Close the open end of a brass roller cage, so that the twelve rollers and the cage stay together as one unit. Measure heights from the seat, where this piece rests on the ends of the cage's twelve bars.

The bars reach from 46.2 to 57.4 mm in diameter. From the middle of each a tenon rises, 3.4 mm long radially, centred at radius 25.9 mm, with R0.75 corners. Its flanks are hollow arcs of R5.6, centred at radius 25.74 mm and 15 degrees to each side. After fitting, the tenons are heated and upset to fill their holes, with heads 1.1 mm high on top. The bearing's side face is 3.4 mm above the seat, and the cage floats 0.12 mm endways. An outer rib of 59.2 mm bore surrounds the piece, which floats 0.2 mm radially.

Shock pulls on the joint with up to 55 N in all. Gear oil, up to 150 °C; 20,000 a year.

A flat ring does the job, 57.4 mm outside and 46.2 mm inside to match the bars. That leaves 0.9 mm to the outer rib, well over the float.

I make it 1.6 mm thick. With the heads on top it comes to 2.7 mm, so 0.7 mm remains below the side face, more than the cage's endways float.

The twelve holes follow the tenons with 0.05 mm of clearance all round, so the cover drops on and the upset brass has little to fill. Each is 3.5 mm long, which leaves a 1.05 mm web at both ends to rest on the bar's shoulder. The hole corners are R0.8, which a 1.5 mm cutter can reach.

The material is CW617N, the same kind of metal as the cage. It is turned from tube and parted off thick, the holes are milled blind, and facing the seat opens them. Tumbling takes off the burrs.

The part in CadQuery (millimetres):

```python
"""Cage cover."""

import cadquery as cq

ROLLERS = 12
STEP = 360 / ROLLERS
ROLLER_D = 11
RADIAL_PLAY = 0.05  # class C3 of ISO 5753
OUTER_RACE = 62.51  # leaves no less than the 40.5 of ISO 246 under the rollers
INNER_RACE = OUTER_RACE - 2 * ROLLER_D - RADIAL_PLAY
PITCH_D = (OUTER_RACE + INNER_RACE) / 2
CAGE_OD = 57.4
CAGE_ID = 46.2
COVER = 1.6  # thickness
POCKET_PLAY = 0.2
POCKET_D = ROLLER_D + POCKET_PLAY
RIVET_CIRCLE = (CAGE_OD + CAGE_ID) / 2
TENON_LENGTH = 3.4  # radial; the cover seats on a shoulder at each end
TENON_CORNER = 0.75
TENON_PLAY = 0.05  # all round in its hole, until it is upset


def tenon(play):
    """The middle of a bar, larger all round by the play; +x points away from the bearing's axis."""
    pockets = (
        cq.Workplane("XY", origin=(-RIVET_CIRCLE / 2, 0, 0))
        .polarArray(PITCH_D / 2, -STEP / 2, STEP, 2)
        .circle(POCKET_D / 2 - play)
        .extrude(COVER)
    )
    return (
        cq.Workplane("XY")
        .rect(TENON_LENGTH + 2 * play, POCKET_D / 2)
        .extrude(COVER)
        .cut(pockets)
        .edges("|Z")
        .fillet(TENON_CORNER + play)
    )


tenon_hole = tenon(TENON_PLAY).val()
tenon_holes = (
    cq.Workplane("XY")
    .polarArray(RIVET_CIRCLE / 2, STEP / 2, 360, ROLLERS)
    .eachpoint(lambda loc: tenon_hole.moved(loc))
)

cover = (
    cq.Workplane("XY")
    .circle(CAGE_OD / 2)
    .circle(CAGE_ID / 2)
    .extrude(COVER)
    .cut(tenon_holes)
)

result = cover
```
